In a two-stage hub gear, this part takes the first stage's torque from three planet pins to the second stage's sun. Put z = 0 in its middle plane. The pins have 7.035 mm shanks, 4.8 mm long, on a 31.875 mm radius, the first on +X, and enter from the +z side; a 15 mm shim lies round each at z = 2.5. The sun is a 17-tooth, module 1.25 gear whose tips are turned down to 21.78 mm where it passes through, from z = −2.5 to 2.5. It must stay on the sun without other pieces. The second stage's planets turn at z = −3.5, and an internal gear of 103.75 mm over its tips surrounds everything. Peak torque is 23 N m, at about 430 rpm, in gear grease. 1,200 a year.

There are only 6 mm between the shims on one side and the second planets on the other, so the carrier is a flat disc, 5 mm thick, with 1 mm of air.

Torque goes through a broached spline that copies the sun's own teeth, so the sun needs no separate spline cut. It bears over 1 mm of tooth height: 23,000 / 10.4 = 2.2 kN on 17 × 1 × 5 = 85 mm², or 26 MPa. The spline's outer diameter is 21.75 mm, 0.03 mm under the sun's tips, and that press fit holds the disc in place.

The material is 42CrMo4, turned from bar, with the three pin seats reamed to 7 mm. The pins end 0.2 mm inside the far face and can't touch the second stage. The outside is 82 mm: the shims reach out to 39.4 mm radius and rest fully on the face, with nearly 11 mm left to the internal gear.

The part in CadQuery (millimetres):

```python
"""Planet carrier."""

from math import acos, cos, degrees, pi, radians, sin, tan
import cadquery as cq

LEAD = 0.5  # lead-in chamfer
HUB_MODULE = 1.25
SUN_TEETH = 17
PLANET_TEETH = 34
PLANETS = 3
ORBIT = HUB_MODULE * (SUN_TEETH + PLANET_TEETH) / 2
PIN_SEAT = 7
CARRIER_D = 82
CARRIER_T = 5
SPLINE_D = 21.75
SPLINE_BORE = 19.75


def polar(r, angle):
    return r * cos(radians(angle)), r * sin(radians(angle))


def around(d, count):
    return [polar(d / 2, k * 360 / count) for k in range(count)]


PLANET_PINS = around(2 * ORBIT, PLANETS)


def half_tooth(module, teeth, r, play):
    """Half the angle that a 20 degree involute tooth, thicker by play, takes up at a radius."""
    pitch = module * teeth / 2
    involute = lambda r: tan(angle := acos(min(pitch * cos(radians(20)) / r, 1))) - angle
    return degrees((pi * module / 2 + play) / (2 * pitch) + involute(pitch) - involute(r))


def spline_outline(steps=4):
    """The carrier's spline: the second sun's teeth, shortened; it is pressed onto their tips, up to their full height."""
    radii = [(SPLINE_BORE + (SPLINE_D - SPLINE_BORE) * k / steps) / 2 for k in range(steps + 1)]
    flank = [(r, half_tooth(HUB_MODULE, SUN_TEETH, r, 0)) for r in radii]
    flank.append((SPLINE_D / 2, flank[-1][1] / 3))
    return [polar(r, k * 360 / SUN_TEETH + way * a) for k in range(SUN_TEETH) for way in (-1, 1) for r, a in flank[::-way]]


carrier = (
    cq.Workplane("XY")
    .cylinder(CARRIER_T, CARRIER_D / 2)
    .edges("%CIRCLE")
    .chamfer(LEAD)
    .faces(">Z")
    .workplane()
    .hole(SPLINE_BORE)
    .polyline(spline_outline())
    .close()
    .cutThruAll()
    .pushPoints(PLANET_PINS)
    .hole(PIN_SEAT)
)

result = carrier
```
